- Holds the middle of a finger, or the thumb's first bone, against the powered back of an exercise glove.
- The back cloth is 24 mm wide here, and up to 28 mm at the rear on some fingers. Both long sides are free to take a seam.
- The joints before and behind are 32 mm apart and must stay free to bend, by up to 64° each.
- Fingers up to about 18 mm deep and 21 mm wide must fit under the cloth.
- Worst load: when suction opens the hand, the drive gives 0.15 N m about the joint behind. If this part alone took it, 16 mm from the joint, it would carry 9 N.
- Worn on skin, by users who can't straighten the finger to put it on.
- 200,000 a year; one size for all digits.

The space between two joints sets the width. The pull should be spread over as much skin as possible, and on a straight finger a loop of 30.5 mm would fit the 32 mm. But in a finger 18 mm deep the joints lie about 9 mm above the palm side. With both bent by 64°, that side shortens by 2 x 9 x tan 32° = 11 mm, to 21 mm. A loop of 30.5 mm would then bunch up in the creases, where it would pinch skin and hinder the bend. At 18 mm the loop stops about 1.4 mm short of each crease. Its outer face lies 1.5 mm further from the joints, where 32 - 2 x 10.5 x tan 32° = 19 mm are left, so it stays clear there too.

It is a strap that closes into a U, 25 mm wide outside, under the back cloth: 7.5 mm straight, a half turn of 11 mm inside radius, and 7.5 mm straight again. One end is sewn to one side of the cloth. The other end is free, and closes over a tab of hook tape that hangs from the other side. The tab takes 1 mm of the 22 mm inside, which leaves 21 mm of width and 18.5 mm of depth for the finger. On a thinner finger the strap is drawn further up, and its end stands beside the cloth.

The material is soft non-stretch webbing, 1.5 mm thick, with a napped inner face that hooks can hold. A bent finger is laid in while the strap is open. Four-way stretch neoprene laminate could stay closed, as it gives way when a bent finger is worked in. But it stretches by about a third at 0.1 MPa, and at 9 N two sides of this width would carry 9 / (2 x 18 x 1.5) = 0.17 MPa. Its 52 mm round the finger would grow by over 17 mm, so the finger could sag by half as much, over 8 mm, and hang back by some 27° or more at the joint behind. That is too high a price for easy fitting, as the loop would no longer hold the finger against the back. The webbing is ordered to stretch by no more than 2 % at 4.5 N, its load on each side. That is 1 mm, so the strap itself lets the finger sag by 0.5 mm, or 2°.

The hook tape can't go on top of the back cloth, where the drive leaves only 2.5 mm free along each side. So the designer of the back cloth is asked to sew a tab of it under the other side, across from the strap's seam: 16 mm wide, 17 mm long and 1 mm thick. Its smooth back lies on the skin. Its outer face has hooks on the lower 12 mm only, so that the last 5 mm of the strap stay loose as a grip. The strap is 2 mm wider than the tab and covers the hooks. They carry 4.5 / (16 x 12) = 0.023 MPa in shear, and hook-and-loop tape holds about 0.07 MPa.

Laid flat it is a rectangle of about 52 x 18 mm, hot-cut from a roll of that width with no waste.

The part in build123d (millimetres):

```python
"""Finger loop, drawn lying on its side: the back cloth is at x = 0, the palm lies toward +X, and the finger runs along Y.
It is a webbing strap, shown closed: its end at z = 0 is sewn on, and the other is free."""

import math
from build123d import *

PLAY = 0.1
CLOTH = 2
THIN = 1.5
RING_SEAM = 0.3
HAND_DEEP = 36.5
CUFF_W = 60
CUFF_FROM = -4
CUFF_TO = 11
CUFF_TAIL, CUFF_HOOK = 60, 15
FINGER_W = 24
STALL_WALL = 7.5
LOOP_L = 18  # clears the creases of a bent finger
STRAP_W = 24
STRAP_FROM = -40
STRAP_TO = 26
STRAP_R = 6
STRAP_TURN = 140
PAD_W = 13
HOOK_T = 1
GUARD_W, GUARD_L = 27, 10
MITT_LOW = 5.5
MITT_PEAK = 130
MITT_HALF = 36
MITT_R = 5
MITT_DEEP = 2 * (MITT_R + THIN)
SLOT_W = 9
SLOT_Y = 110
SLEEVE_T = 1
POCKET_W = 72
POCKET_HEM = 3
POCKET_TOP = 14
BUTTON = (56, 13, 3.4)
MOTOR_D = 24.4
FOAM_T = 2
FOAM_L = 28


def sin(degrees):
    return math.sin(math.radians(degrees))


def cos(degrees):
    return math.cos(math.radians(degrees))


def zones(section, t):
    """Walks the middle of a cloth that starts along +X with its outer face on z = 0. A number in section is a straight run, a pair is
    (angle, inside radius) of a fold toward -Z. Gives each run, and each quarter of a fold, as stations (flat length, x, z, heading)."""
    w, x, z, a, out = 0, 0, -t / 2, 0, []
    for step in section:
        if isinstance(step, tuple):
            angle, r = step[0], math.copysign(step[1] + t / 2, step[0])
            parts = math.ceil(abs(angle) / 90)
            for k in range(parts):
                turns = [angle * (k + i / 6) / parts for i in range(7)]
                out.append([(w + r * math.radians(d), x + r * (sin(a + d) - sin(a)), z + r * (cos(a + d) - cos(a)), a + d) for d in turns])
        else:
            out.append([(w, x, z, a), (w + step, x + step * cos(a), z - step * sin(a), a)])
        w, x, z, a = out[-1][-1]
    return out


def band(section, t, width):
    """A folded cloth of even width, centred on Y."""
    with BuildPart() as part:
        with BuildSketch(Plane.XZ):
            with BuildLine():
                for zone in zones(section, t):
                    for k in (-1, 1):
                        points = [(x + k * t / 2 * sin(a), z + k * t / 2 * cos(a)) for _, x, z, a in zone]
                        Line(*points) if len(zone) == 2 else ThreePointArc(*points[::3])
                for _, x, z, a in (zones(section, t)[0][0], zone[-1]):
                    Line(*[(x + k * t / 2 * sin(a), z + k * t / 2 * cos(a)) for k in (-1, 1)])
            make_face()
        extrude(amount=width / 2, both=True)
    return part.part


def ring_section(width, depth, t):
    """A flattened ring that starts and ends at its seam."""
    run = width - depth
    return [run / 2 - RING_SEAM, (180, depth / 2 - t), run, (180, depth / 2 - t), run / 2 - RING_SEAM]


STRAP_SLOPE = (HAND_DEEP + HOOK_T + CLOTH - (STRAP_R + CLOTH / 2) * (1 - cos(STRAP_TURN)) - 11 * (1 + cos(STRAP_TURN))) / sin(STRAP_TURN)
POCKET_RAMP = (BUTTON[2] - PLAY - 3 * (1 - cos(45))) / sin(45)
CUFF_R, CUFF_RUN, CUFF_LAP = HAND_DEEP / 2 - CLOTH, CUFF_W - HAND_DEEP, CLOTH + HOOK_T
BANDS = {  # section, thickness, width
    "Cuff": ([(90, CUFF_R), CUFF_RUN, (180, CUFF_R), CUFF_RUN + CUFF_LAP / 2, (180, CUFF_R + CUFF_LAP / 2), CUFF_RUN + CUFF_LAP / 2, (CUFF_TAIL, CUFF_R + CUFF_LAP)], CLOTH, CUFF_TO - CUFF_FROM),
    "Cuff hook": ([CUFF_HOOK, (CUFF_TAIL - 5, CUFF_R + CLOTH)], HOOK_T, PAD_W),
    "Finger loop": ([STALL_WALL, (180, (FINGER_W + HOOK_T) / 2 - THIN), STALL_WALL], THIN, LOOP_L),  # with room for the hook tab under its free end
    "Palm strap": ([STRAP_TO - STRAP_FROM, (STRAP_TURN, STRAP_R), STRAP_SLOPE, (180 - STRAP_TURN, 10), 30], CLOTH, STRAP_W),
    "Web guard": ([GUARD_L, (110, STRAP_R + CLOTH)], THIN, GUARD_W),
    "Mirror binding": (ring_section(2 * MITT_HALF + MITT_DEEP + 1, MITT_DEEP + 1, CLOTH), CLOTH, MITT_LOW),
    "Mirror gusset": ([MITT_PEAK - SLOT_Y, (180, SLOT_W / 2 - CLOTH), MITT_PEAK - SLOT_Y], CLOTH, MITT_DEEP + 2),
    "Mirror pocket": ([POCKET_HEM, (-45, 1), POCKET_RAMP, (45, 1), POCKET_TOP, (45, 1), POCKET_RAMP, (-45, 1), POCKET_HEM], SLEEVE_T, POCKET_W),
    "Pump foam": ([(350, MOTOR_D / 2)], FOAM_T, FOAM_L)}

result = band(*BANDS['Finger loop'])
```
